To check a centrifuge's speed from outside with the lid shut, light must pass through the lid above the middle of the rotor. The lid is hollow: measured from the lower face of its inner skin on the rotor's axis, there are 8.1 mm holes in that skin, from 0 to 2 mm, and in the outer skin, from 18 to 21 mm, with a 9 mm hole in a steel plate at 10 to 11.5 mm between them. Both ends are wiped with 70% ethanol, the lower one faces air as cold as −10 °C, no moisture may get into the hollow, and 3,000 are needed a year, one per lid.

Two separate panes would leave a dark hollow between them, and mist could form inside it. A solid rod carries the light across the hollow and closes both holes at once.

I saw it from clear polycarbonate rod of 8 mm, which is tough enough for a lid that gets knocked. No mould is needed, as the rod's extruded surface is already smooth; only the two sawn ends have to be polished to let light through.

The length of 21 mm makes both ends flush with the skins, so neither catches dirt when the lid is wiped. The 0.1 mm of play in the skins' holes takes the adhesive that holds the rod and keeps moisture out. Extruded rod often comes a few tenths over its nominal size and then wouldn't enter these holes, so it must be ordered at 7.8 to 8 mm, which leaves 0.1 to 0.3 mm of play. In the steel plate 0.5 mm stays free all round, so the rod isn't scratched or loaded there.

The model, in CadQuery:

```python
"""Window. Its foot, at z = 239, is the brief's zero: the lower face of the lid's inner skin."""

import cadquery as cq

HEIGHT = 260
WINDOW_D = 8
WINDOW_FOOT = 239

result = (
    cq.Workplane("XY", origin=(0, 0, WINDOW_FOOT))
    .circle(WINDOW_D / 2)
    .extrude(HEIGHT - WINDOW_FOOT)
)
```
